Both ends of a lamp column need a strong internal thread, and one design should serve both, at 4,000 pieces a year for 2,000 lamps. The column is a steel tube of 25 mm outside and 22 mm inside diameter; its lower end stands in a collar recess 25.2 mm wide and 2.5 mm deep with a 14 mm hole, and its upper end meets a 29 mm cap. A nipple below and an 18 mm long stud above both have the 1/4 IPS straight thread, 13.7 mm at 18 per inch, and the joint carries 7 kN of clamp and 10.9 N m of bending while a cable passes through the middle.

The tube's 22 mm bore is too wide for a 13.7 mm thread, so a turned plug fills the gap. Mild steel S235 suits it because it brazes readily to the steel tube.

The plug is 21.75 mm across, leaving 0.125 mm all round for the braze, and goes 19.5 mm into the tube. Around the thread it keeps 4 mm of wall. A flange of the tube's own 25 mm diameter stops it at the right depth and takes the clamp directly, so the 7 kN does not pull on the braze. The flange is 2.5 mm thick and fills the collar's recess, with the tube starting flush above it.

The thread runs right through the 22 mm length. That accepts the whole 18 mm stud and lets the same piece work either way up.

The model, in FreeCAD:

```python
"""Column insert."""

import FreeCAD as App
import Part
from FreeCAD import Vector

IPS_4_D = 13.7  # 1/4-18 IPS straight lamp thread
COLUMN_D = 25
INSERT_FLANGE = 2.5
COLUMN_WALL = 1.5
INSERT_D, INSERT_L = COLUMN_D - 2 * COLUMN_WALL - 0.25, 22

flange = Part.makeCylinder(COLUMN_D / 2, INSERT_FLANGE)
body = Part.makeCylinder(INSERT_D / 2, INSERT_L)
bore = Part.makeCylinder(IPS_4_D / 2, INSERT_L + 2, Vector(0, 0, -1))

result = flange.fuse(body).cut(bore).removeSplitter()
Part.show(result)
```
